- One of the two outer arms of a scissor lift that raises people; 20 a year.
- Datum: the centre pivot, with x along the arm and y across it.
- Bushes are pressed in: 46 outside at the centre, 36 outside at x ±1,440.
- The ends swing in forks 21 wide, whose base lies 48 from the pin.
- M16 tie rods at x ±1,335.
- A stiffening plate 1,040 × 156 × 15 lies on the outer face. Its M10 screws are at x ±130 and ±490, y 0 and ±60, except at (490, −60).
- A 30 mm cylinder shaft sits at (490, −52) and brings 35 kN.
- Each end pin carries up to 6.3 kN across the arm.
- Indoors, greased pivots.

Bending decides the outline. The weakest section runs through the cylinder shaft's seat, 490 from the centre, where the moment is 6.3 kN × 0.95 m = 6.0 kN m. The stiffening plate hardly helps yet at its last row of screws. A plate 20 thick and 156 high, less the three holes there, sees about 140 N/mm² alone, which S355 bears with a good margin.

Twenty thick also leaves 0.5 on each side in the fork. From x ±520 the arm tapers to end radii of 42. These clear the fork's base by 6 and leave 24 of steel round the bush.

The outline is laser-cut from plate. The three bush seats and the shaft's seat are then bored in one set-up, because their spacing decides whether the lift runs freely. The shaft's seat is chamfered on both faces. Eleven threaded holes take the stiffening plate.

The model, in build123d:

```python
"""Outer scissor arm. The brief's x and y are y and z here; x runs through the thickness, from its middle."""

from math import atan2, cos, degrees, radians, sin
from build123d import *

def grid(us, vs):
    return [(u, v) for u in us for v in vs]


def about(size, middle=0):
    return (middle - size / 2, middle + size / 2)


def polar(radius, angle):
    return (radius * cos(radians(angle)), radius * sin(radians(angle)))


SIDES = (-1, 1)
ARM_L, ARM_T, ARM_W, ARM_END_R = 2880, 20, 156, 42
DOUBLER_L = 1040
DOUBLER_HOLES = grid((-490, -130, 130, 490), (-60, 0, 60))
TIE_HOLES = grid((105 - ARM_L / 2, ARM_L / 2 - 105), [0])
CENTRE_BUSH, END_BUSH = (40, 46), (30, 36)  # bore, outside
LIFT_FOOT, LIFT_FOOT_D = (490, -52), 30  # the cylinders' lower shaft: along and across the outer arms; its seat in them
OUTER_DOUBLER_HOLES = [(y, z) for y, z in DOUBLER_HOLES if y < LIFT_FOOT[0] or z >= 0]
CUT = Mode.SUBTRACT
CENTRE = [(0, 0)]


def point(axis, level, place):
    u, v = place
    return {"X": (level, u, v), "Y": (u, level, v), "Z": (u, v, level)}[axis]


def boss(axis, diameter, span, places=CENTRE, mode=Mode.ADD):
    """Cylinders along an axis."""
    with Locations([point(axis, sum(span) / 2, place) for place in places]):
        Cylinder(diameter / 2, abs(span[1] - span[0]), rotation={"X": (0, 90, 0), "Y": (90, 0, 0), "Z": (0, 0, 0)}[axis], mode=mode)


def drill(axis, diameter, span, places=CENTRE):
    boss(axis, diameter, span, places, CUT)


def countersink(diameter, hole, thickness, places=CENTRE):
    """Cones of 90 degrees in both faces of a plate that lies across x."""
    with Locations([Location((s * thickness / 2, *place), (0, -90 * s, 0)) for s in SIDES for place in places]):
        Cone(diameter / 2, hole / 2, (diameter - hole) / 2, align=(Align.CENTER, Align.CENTER, Align.MIN), mode=CUT)


def scissor_arm(holes):
    ends = grid(about(ARM_L), [0])
    taper = degrees(atan2(ARM_W / 2 - ARM_END_R, (ARM_L - DOUBLER_L) / 2))
    nose_y, nose_z = polar(ARM_END_R, 90 - taper)
    with BuildPart() as arm:
        with BuildSketch(Plane.YZ):
            with BuildLine():
                for s in SIDES:
                    Polyline((-ARM_L / 2 - nose_y, s * nose_z), (-DOUBLER_L / 2, s * ARM_W / 2), (DOUBLER_L / 2, s * ARM_W / 2), (ARM_L / 2 + nose_y, s * nose_z))
                    ThreePointArc((s * (ARM_L / 2 + nose_y), nose_z), (s * (ARM_L / 2 + ARM_END_R), 0), (s * (ARM_L / 2 + nose_y), -nose_z))
            make_face()
        extrude(amount=ARM_T / 2, both=True)
        drill("X", CENTRE_BUSH[1], about(ARM_T))
        drill("X", END_BUSH[1], about(ARM_T), ends)
        drill("X", 16.5, about(ARM_T), TIE_HOLES)
        drill("X", 10, about(ARM_T), holes)
    return arm.part


with BuildPart() as arm:
    add(scissor_arm(OUTER_DOUBLER_HOLES))
    drill("X", LIFT_FOOT_D, about(ARM_T), [LIFT_FOOT])
    countersink(LIFT_FOOT_D + 3, LIFT_FOOT_D, ARM_T, [LIFT_FOOT])

result = arm.part
```
